One side housing of a camera turret, IP67. Two are needed, left and right: 80 a year. Datum: where pan and tilt axes cross; x along the tilt axis, z up.

- It stands on a table at z = -117, with its inner face at x = 28. M4 screws come up at x = 43, y = ±28.
- An 11 mm plate closes it, flush at x = 28. Half outline of its recess (y, z), in which the plate has 0.1 mm of play all round: (57, -112), (57, 10), (46, 55), (20, 88), corners 8 mm. M3 screws through the plate: (±50, -95), (±50, -5), (0, 78). Threads in the plate's back: (±41, 45).
- Its O-ring needs the opening behind it within (42, -105), (42, 5), (32, 45), (14, 66).
- A servo reaches x = 63, y = ±12, z = -35 to 11; leads run down to z = -99.
- Outside, continue the camera's shape: radius 72 mm, above the axis a dome 120 mm high with arcs of 168 and 48 mm.

Load: 30 N and 2 Nm.

The loads are small; room and tightness shape this part. At 80 a year a die doesn't pay, so I mill it from a 6061 block, the round side with a ball cutter.

The inside goes down in three steps. An 11 mm recess takes the plate. The room behind it ends at x = 50, inside the O-ring. Only a well 36 mm wide goes on to x = 64, for the servo and leads. The corners of room and well have a radius of 7 mm.

The foot's M4 threads are 8.5 mm deep. With the drill's run-out, about 2 mm of metal remains under the room at the hole's edge, so they stay blind and watertight. Five M3 threads hold the plate, and two counterbored screws from outside pull its upper part home.

Five flutes, 2.2 mm deep, run up the outside. All features are symmetric about y = 0, so one piece, turned half round, serves both sides.

The model, in FreeCAD:

```python
"""Cheek. The fluted side of the turret beyond the slot, hollowed from its flat face."""

import math
import FreeCAD as App
import Part
from FreeCAD import Vector

PITCH = {3: 0.5, 4: 0.7, 5: 0.8, 6: 1, 8: 1.25, 10: 1.5, 12: 1.75}
CLEAR = {3: 3.4, 4: 4.5, 5: 5.5, 6: 6.6, 8: 9, 10: 11, 12: 13}
HEAD_Z = 1142
HEAD_FLOOR_T = 10
BASE_Z = HEAD_Z + HEAD_FLOOR_T
BASE_H = 96
SHORT_THREAD = 6
NECK_Z = BASE_Z + BASE_H
TABLE_Z = 39
TABLE_T = 8
TILT_Z, TURRET_D = 1412, 144
DOME_H, DOME_FLANK_R, DOME_CROWN_R = 120, 168, 48
CHEEK_X, CHEEK_FOOT = 28, NECK_Z + TABLE_Z + TABLE_T - TILT_Z
FLUTES, FLUTE_BALL, FLUTE_DEPTH, FLUTE_START = (-32, -16, 0, 16, 32), 16, 2.2, -85
CHEEK_PLATE_T, CHEEK_PLATE, CHEEK_PLATE_R = 11, [(57, -112), (57, 10), (46, 55), (20, 88)], 8  # half outline
CHEEK_ROOM, CHEEK_ROOM_X = [(42, -105), (42, 5), (32, 45), (14, 66)], 50
CHEEK_WELL, CHEEK_WELL_X, POCKET_R = [(18, -105), (18, 16)], 64, 7
CHEEK_SCREWS, CHEEK_FOOT_SCREWS = [(-50, -95), (50, -95), (-50, -5), (50, -5), (0, 78)], (43, 28)
CHEEK_OUTER_SCREWS, CHEEK_COUNTERBORE, FOOT_THREAD = [(-41, 45), (41, 45)], (6, 4), 8.5  # counterbore: diameter, wall under it
X = Vector(1, 0, 0)
Z = Vector(0, 0, 1)


def sin(degrees):
    return math.sin(math.radians(degrees))


def cos(degrees):
    return math.cos(math.radians(degrees))


def polar(radius, degrees):
    return radius * cos(degrees), radius * sin(degrees)


def corners_of(length, width):
    return [(x * length / 2, y * width / 2) for x in (-1, 1) for y in (-1, 1)]


def mirrored(half):
    """A whole outline from its right half, listed from the bottom up."""
    return [*half, *((-x, y) for x, y in reversed(half))]


def tapped_hole(d, depth, start, way):
    """A blind thread, and the drilled run-out below it."""
    thread = Part.makeCylinder(d / 2, depth, start, way)
    return thread.fuse(Part.makeCylinder((d - PITCH[d]) / 2, depth + 2 * PITCH[d], start, way))


def pocket(points, radius, to):
    """A polygon with all its corners rounded, sunk from the flat face."""
    corners = [Vector(CHEEK_X, y, z) for y, z in points]
    outline = Part.makePolygon(corners + corners[:1])
    prism = Part.Face(outline).extrude(X * (to - CHEEK_X))
    return prism.makeFillet(radius, [e for e in prism.Edges if e.BoundBox.XLength > 1])


FOOT_HOLES = corners_of(2 * CHEEK_FOOT_SCREWS[0], 2 * CHEEK_FOOT_SCREWS[1])
DOME_BLEND = math.degrees(math.asin((DOME_H - DOME_CROWN_R) / (DOME_FLANK_R - DOME_CROWN_R)))


def turret_section():
    """Half the turret's outline about z: a drum under a pointed dome."""
    def point(x, z):
        return Vector(-x, 0, z)

    x, z = polar(DOME_CROWN_R, DOME_BLEND)
    blend = point(x, z + DOME_H - DOME_CROWN_R)
    x, z = polar(DOME_FLANK_R, DOME_BLEND / 2)
    flank_middle = point(x + TURRET_D / 2 - DOME_FLANK_R, z)
    x, z = polar(DOME_CROWN_R, (DOME_BLEND + 90) / 2)
    crown_middle = point(x, z + DOME_H - DOME_CROWN_R)
    top, foot = point(0, DOME_H), point(0, CHEEK_FOOT)
    rim, shoulder = point(TURRET_D / 2, CHEEK_FOOT), point(TURRET_D / 2, 0)
    return Part.Face(Part.Wire([
        Part.LineSegment(top, foot).toShape(),
        Part.LineSegment(foot, rim).toShape(),
        Part.LineSegment(rim, shoulder).toShape(),
        Part.Arc(shoulder, flank_middle, blend).toShape(),
        Part.Arc(blend, crown_middle, top).toShape(),
    ]))


FLUTE_R = TURRET_D / 2 + FLUTE_BALL / 2 - FLUTE_DEPTH
CHEEK_SEAT_X = CHEEK_X + CHEEK_PLATE_T + CHEEK_COUNTERBORE[1]

flute = Part.makeSphere(FLUTE_BALL / 2, Vector(0, 0, 0), Z, -90, 0, 360)
flute = flute.fuse(Part.makeCylinder(FLUTE_BALL / 2, DOME_H - FLUTE_START)).removeSplitter()
flute.translate(Vector(FLUTE_R, 0, FLUTE_START))

cheek = turret_section().revolve(Vector(0, 0, 0), Z, 360)
cheek = cheek.common(Part.makeBox(TURRET_D, 2 * TURRET_D, 2 * TURRET_D, Vector(CHEEK_X, -TURRET_D, -TURRET_D)))
for a in FLUTES:
    cheek = cheek.cut(flute.rotated(Vector(0, 0, 0), Z, a))

for half, radius, to in ((CHEEK_PLATE, CHEEK_PLATE_R, CHEEK_X + CHEEK_PLATE_T), (CHEEK_ROOM, POCKET_R, CHEEK_ROOM_X), (CHEEK_WELL, POCKET_R, CHEEK_WELL_X)):
    cheek = cheek.cut(pocket(mirrored(half), radius, to))

for y, z in CHEEK_SCREWS:
    cheek = cheek.cut(tapped_hole(3, SHORT_THREAD, Vector(CHEEK_X + CHEEK_PLATE_T, y, z), X))
for x, y in FOOT_HOLES:
    if x > 0:
        cheek = cheek.cut(tapped_hole(4, FOOT_THREAD, Vector(x, y, CHEEK_FOOT), Z))
for y, z in CHEEK_OUTER_SCREWS:
    cheek = cheek.cut(Part.makeCylinder(CLEAR[3] / 2, TURRET_D / 2 - CHEEK_X, Vector(CHEEK_X, y, z), X))
    cheek = cheek.cut(Part.makeCylinder(CHEEK_COUNTERBORE[0] / 2, TURRET_D / 2 - CHEEK_SEAT_X, Vector(CHEEK_SEAT_X, y, z), X))

result = cheek.removeSplitter()
Part.show(result)
```
